Close the top of a camera mast against rain, and shelter the cable sheath that ends just behind it.

The origin is the middle of the mast's top, y pointing back. The aluminium mast is 60 mm square, with four cores tapped M6 at ±15 mm. The sheath's gland, about 30 mm across, points down at x = 12, y = 70; cables rise from it, 65 mm below the top, and turn into the mast. One more lead, 3.5 mm thick, comes up the mast's front, crosses over the top at x = 4 and goes down behind into the gland. The sheath is a braided sleeve, whose open weave lets water out. Its bracket has an upright wall whose inner face is at x = 34, from y = 34 to 92. The wall has two holes for M4 at y = 78, 14 and 30 mm below the top. The bracket needs steadying there, and the mast's earth wire ends on one of those screws.

The mast's top rises to 3.95 m above the wall, in wind and sun. Thirty a year.

Bare stainless suits a part that has to pass earth current and is hard to reach for repainting. It is 2 mm sheet, laser-cut with one bend.

The plate covers the mast and carries on backward, 60 x 122 mm in all, to y = 92. That tail roofs the gland and the open cable turn, so rain doesn't fall straight into the sheath. Wind still drives some in under the tail, and the lead over the top guides some down; it runs out through the sleeve's open weave. Four M6 screws hold it to the mast's cores.

The tail of 62 mm is stiff enough alone: a gale of 30 m/s, at 560 Pa, lifts the 77 mm behind the rear screws with under 3 N and bends them by about 0.02 mm. It is the bracket that needs a hold. A tab, 20 mm wide, bends down from its side and lies against the inner face of the bracket's wall, with two M4 holes to match. Once screwed together, the tab steadies the bracket's far end. One of those two screws also clamps the earth wire on bare metal, with the four M6 screws as the path into the mast.

CAD program (CadQuery, mm):

```python
"""Mast cap. Origin in the middle of the mast's lower end; the mast's top, the brief's datum, is at z = 2200."""

import math
import cadquery as cq

BOTH = (-1, 1)
MAST_W = 60
MAST_SLOT = 15
MAST_L = 2200
SHEATH_X = 12
SHEATH_Y = 70

CLEARANCE = {3: 3.4, 4: 4.5, 5: 5.5, 6: 6.6, 8: 9, 10: 11}

MAST_CORES = [(s * MAST_SLOT, t * MAST_SLOT) for s in BOTH for t in BOTH]
SHEATH_SIDE = SHEATH_X + 24
TAB_SCREWS = [(SHEATH_Y + 8, MAST_L - z) for z in (30, 14)]  # join the cap's tab to the sheath bracket


def flange(origin, width, height, t):
    """A right-angle bend (inside radius t) on the outer corner line from origin along y, and its flange, height high. The parent sheet runs toward -x and ends 2 t short of the corner."""
    r = 2 * t
    outer = -r + r * math.sqrt(0.5)
    inner = -r + t * math.sqrt(0.5)
    return (
        cq.Workplane("XZ", origin=origin)
        .moveTo(-r, 0)
        .threePointArc((outer, outer), (0, -r))
        .lineTo(0, -height)
        .lineTo(-t, -height)
        .lineTo(-t, -r)
        .threePointArc((inner, inner), (-r, -t))
        .close()
        .extrude(-width)
    )


t = 2
cap = (
    cq.Workplane("XY", origin=(0, (SHEATH_Y + 22 - MAST_W / 2) / 2, MAST_L))
    .rect(MAST_W, SHEATH_Y + 22 + MAST_W / 2)  # its tail roofs the sheath's end
    .extrude(t)
    .edges("|Z")
    .fillet(2)
)
cap = cap.union(flange((SHEATH_SIDE - t, SHEATH_Y - 2, MAST_L + t), 20, 40, t))

top_holes = (
    cq.Workplane("XY", origin=(0, 0, MAST_L))
    .pushPoints(MAST_CORES)
    .circle(CLEARANCE[6] / 2)
    .extrude(2 * t, both=True)
)
tab_holes = (
    cq.Workplane("YZ", origin=(SHEATH_SIDE - t, 0, 0))
    .pushPoints(TAB_SCREWS)
    .circle(CLEARANCE[4] / 2)
    .extrude(2 * t, both=True)
)

result = cap.cut(top_holes).cut(tab_holes)
```
